- Holds a satellite receiver and compass above a multirotor's wiring; 10 needed yearly.
- Datum: top of the deck, z = 0, stalk upright.
- Below, it stands in a plastic foot: socket floor at z = 16, mouth at z = 32.
- Above, it enters the receiver's plastic hub from z = 70.3 to its end stop at 80.3.
- Both sockets will be bored 0.2 mm over the stalk. The hubs have room for a 5 mm bore at most.
- 1.5 mm spring pins cross both joints at z = 22 and z = 74.3, parallel to each other, so that the compass keeps its heading. The joints are also bonded.
- The receiver head weighs about 30 g, centred near z = 85. A hard landing puts about 20 N on it (estimate).
- It must not be magnetic.

A compass sits on top, so steel is out. The sockets set the length at 64.3 mm, and the hubs allow little thickness, so the choice is a thin solid rod in a strong alloy: 4 mm drawn 7075-T6.

If the whole 20 N came sideways, it would act 53 mm above the foot's mouth. 20 x 53 / 6.28 mm³ is about 170 MPa. That is at the yield of soft extrusion alloy but well under the roughly 500 MPa of 7075.

The rod is cut from stock, with 0.5 mm chamfers that lead it into the sockets. Both 1.5 mm pin holes lie 6 mm from the ends. They are drilled in one jig, because any twist between them would turn the compass by the same angle. Black anodising protects the surface.

CAD program (CadQuery, mm):

```python
"""Stalk, upright. The origin is its middle, 48.15 mm above the top of the deck."""

import cadquery as cq

ARM_Z = 160
ARM = 19
PLATE = 1.6
ROD_EDGE = 0.5
ROOF_Z = ARM_Z + ARM / 2 + PLATE
NUT_H, DECK_POST = 2.4, 30
DECK_Z = ROOF_Z + NUT_H
UPPER_DECK_Z = DECK_Z + PLATE + DECK_POST
UPPER_DECK_TOP = UPPER_DECK_Z + PLATE
GPS_TOP = 299
GPS_TRAY_H = 5
GPS_LID_H = 7
STALK_D = 4
STALK_FOOT_H = 32
STALK_SOCKET = 16
STALK_PIN = 1.5
STALK_PIN_END = 6
GPS_Z = GPS_TOP - GPS_TRAY_H - GPS_LID_H
STALK_Z = UPPER_DECK_TOP + STALK_FOOT_H - STALK_SOCKET
STALK_L = GPS_Z - STALK_Z


def make_rod(d, length):
    return (
        cq.Workplane("XY")
        .circle(d / 2)
        .extrude(length / 2, both=True)
        .faces("<Z or >Z")
        .edges()
        .chamfer(ROD_EDGE)
    )


pin_z = STALK_L / 2 - STALK_PIN_END
pins = (
    cq.Workplane("YZ")
    .pushPoints([(0, -pin_z), (0, pin_z)])
    .circle(STALK_PIN / 2)
    .extrude(STALK_D, both=True)
)
stalk = make_rod(STALK_D, STALK_L).cut(pins)

result = stalk
```
